Design the short link between a hand-held tester and the steel ring by which crews hang it up or clip it to a line.

At the tester it goes round a fixed 3 mm pin in one corner of the case. The pin is free over 21 mm between two lugs, and the rubber bumper reaches about 7 mm beyond the pin's axis in the direction of pull. One end of the pin is open until the case is closed, so a finished link can be slipped on.

At the other end is a welded ring of 3.5 mm wire, 22.5 mm inside. It must be free to turn, and has to stay outside the bumper.

The tester weighs 1.85 kg, which is 18 N at rest. Allow 150 N for a jerk, the load its strap anchors are made for. The link must swing on the pin and not scratch the case. Use is outdoors but dry, at 0 to 40 °C. Quantity: 2,000 a year.

A link that swings, takes a jerk and cannot scratch the case is best made soft. I use woven webbing, 16 mm wide and 1.2 mm thick, hot cut so that its ends do not fray, then folded and stitched into a closed loop.

The ring is welded shut, so the band is threaded through it before sewing. The pin is still open at assembly, so the finished loop slips over it. Its eye there is 5.8 mm across for the 3 mm pin. The ring's eye is 7.1 mm across for 3.5 mm wire, which leaves the ring free to turn.

The width leaves 5 mm of play between the lugs. It also suits the ring, whose inner curve rises 3.3 mm across 16 mm of webbing; across 20 mm it would rise 6.1 mm and pull mostly on the edges.

The ends lap by 24 mm, one and a half widths, for the stitching. The 27 mm straight runs hold that lap and, while the link is pulled, keep the ring well outside the bumper. A slack link needs more: the bare loop is open from end to end, at least 5.8 mm wide, so the 3.5 mm wire could slide back along it until the ring, 29.5 mm across outside, sank about 4 mm into the 21 mm gap at the pin. Two rows of stitches therefore cross it, through the lap and the run opposite, 5 and 20 mm from the middle of the pin's eye. Each is a bar tack, 14 mm across the band and 1.6 mm along it, and pulls the loop flat there. The near row keeps a slack link from sliding back over its pin; the far one then stops the ring at least 15 mm from the pin, clear of the bumper's 7 mm. Both eyes stay open: 17.5 mm round inside for the pin's 9.4 mm, and 23.5 mm for the wire's 11 mm. At 150 N the two runs see 150 / (2 × 16 × 1.2) = 3.9 MPa.

The model, in OpenSCAD:

```openscad
// Tether.

$fn = 96;

WEB_T = 1.2;
TETHER_W = 16;
WEB_PLAY = 0.1;
LAP_SHIFT = (WEB_T + WEB_PLAY) / 2;
TETHER_SPAN = 27;
TETHER_LAP = 24;
TETHER_EYE = 2.9;
TETHER_TACKS = [5, 20];  // from the middle of the pin's eye
TACK_L = 1.6;
TACK_W = 14;
TACK_T = 0.3;  // thread that stands proud of the band

// Half a ring on the side x > 0, with its centre at the origin.
module half_turn(r) {
    intersection() {
        difference() {
            circle(r + WEB_T);
            circle(r);
        }
        translate([0, -r - 2 * WEB_T])
            square([r + 2 * WEB_T, 2 * r + 4 * WEB_T]);
    }
}

// The band's profile from leg i on, which starts at the origin along +x and turns to the right.
module run(legs, radii, i = 0) {
    translate([0, -WEB_T / 2])
        square([legs[i], WEB_T]);
    if (i < len(radii)) {
        r = radii[i];
        translate([legs[i], -r - WEB_T / 2])
            half_turn(r);
        translate([legs[i], -2 * r - WEB_T])
            rotate(180)
                run(legs, radii, i + 1);
    }
}

// A band that starts on the side y < 0 of a bar at the origin, and runs its legs with a half turn of each inner radius between them.
module webbing(width, legs, radii) {
    linear_extrude(height = width, center = true)
        translate([legs[0], -radii[0] - WEB_T / 2])
            rotate(180)
                run(legs, radii);
}

// Bar tacks through the lap and the run opposite, which part the ring's eye from the pin's. The band is drawn open; they pull it flat.
for (x = TETHER_TACKS)
    translate([x, -LAP_SHIFT, 0])
        cube([TACK_L, 2 * (TETHER_EYE + LAP_SHIFT + WEB_T + TACK_T), TACK_W], center = true);

webbing(TETHER_W, [TETHER_LAP, TETHER_SPAN, TETHER_SPAN], [TETHER_EYE, TETHER_EYE + LAP_SHIFT]);
```
